Please design the seat for a dome camera on top of its post, near the bow of a small survey boat.

The datum is the camera's axis, on its flat underside. The camera has three M4 threads, 8 mm deep, at 27 mm radius and at 60°, 180° and 300°. Its lead comes out downward through a boot 10 mm across, centred at x -30, y -24, and must hang free. The post below is a stainless tube, 20 mm outside with a 1.5 mm wall, on the same axis; your part is joined to it for good.

The camera weighs 0.43 kg, with its centre about 50 mm up. When the boat hits a stone it's stopped at 27 m/s², so it pushes sideways with 12 N. Salt spray all day. 120 a year.

The tube is stainless and the joint is permanent, so I weld a plate of 316 to it, 4 mm thick, laser-cut and tumbled.

A round plate that reaches 7 mm past each screw's centre would have a radius of 34 mm. The lead's boot begins at 33.4 mm from the axis, so the two would touch. Three arms 14 mm wide go out to the screws instead, and the boot hangs between two of them. A 32 mm hub leaves 6 mm all round the tube for the weld. A 6 mm hole in the middle vents the tube while it's welded. The screws go up through 4.5 mm holes.

The push makes 12 × 50 = 600 N mm, or about 15 N at the worst screw. From the tube's wall to the screw is 17 mm, so an arm sees 15 × 17 / 37 = 7 MPa, which is little.

The model, in FreeCAD:

```python
"""Post head. z = 0 is the plate's underside, where the tube is welded on; the camera's underside, the brief's datum, lies at z = 4."""

import math
import FreeCAD as App
import Part
from FreeCAD import Vector

CLEAR = {3: 3.4, 4: 4.5, 5: 5.5}
POST_PLATE_T = 4
HEAD_HUB_D = 32
HEAD_ARM_W = 14
HEAD_SCREW_R = 27


def polar(radius, angle):
    return radius * math.cos(math.radians(angle)), radius * math.sin(math.radians(angle))


def ring_of(radius, count, start=0):
    return [polar(radius, start + 360 * k / count) for k in range(count)]


def bore(shape, points, diameter, low, high):
    """Cuts upright holes from low to high in the shape."""
    return shape.cut([Part.makeCylinder(diameter / 2, high - low, Vector(x, y, low)) for x, y in points])


HEAD_SCREWS = ring_of(HEAD_SCREW_R, 3, 60)

hub_r = HEAD_HUB_D / 2
arm_r = HEAD_ARM_W / 2
root = math.sqrt(hub_r**2 - arm_r**2)  # where an arm's sides leave the hub

edges = []
for angle in (60, 180, 300):
    turn = App.Rotation(Vector(0, 0, 1), angle)
    a, b, tip, c, d = [
        turn.multVec(Vector(x, y, 0))
        for x, y in (
            (root, -arm_r),
            (HEAD_SCREW_R, -arm_r),
            (HEAD_SCREW_R + arm_r, 0),
            (HEAD_SCREW_R, arm_r),
            (root, arm_r),
        )
    ]
    next_a = App.Rotation(Vector(0, 0, 1), angle + 120).multVec(Vector(root, -arm_r, 0))
    edges += [
        Part.LineSegment(a, b).toShape(),
        Part.Arc(b, tip, c).toShape(),
        Part.LineSegment(c, d).toShape(),
        Part.Arc(d, Vector(*polar(hub_r, angle + 60), 0), next_a).toShape(),
    ]

head = Part.Face(Part.Wire(edges)).extrude(Vector(0, 0, POST_PLATE_T))
head = bore(head, [(0, 0)], 6, 0, POST_PLATE_T)  # vents the tube while it is welded
head = bore(head, HEAD_SCREWS, CLEAR[4], 0, POST_PLATE_T)

result = head
Part.show(result)
```
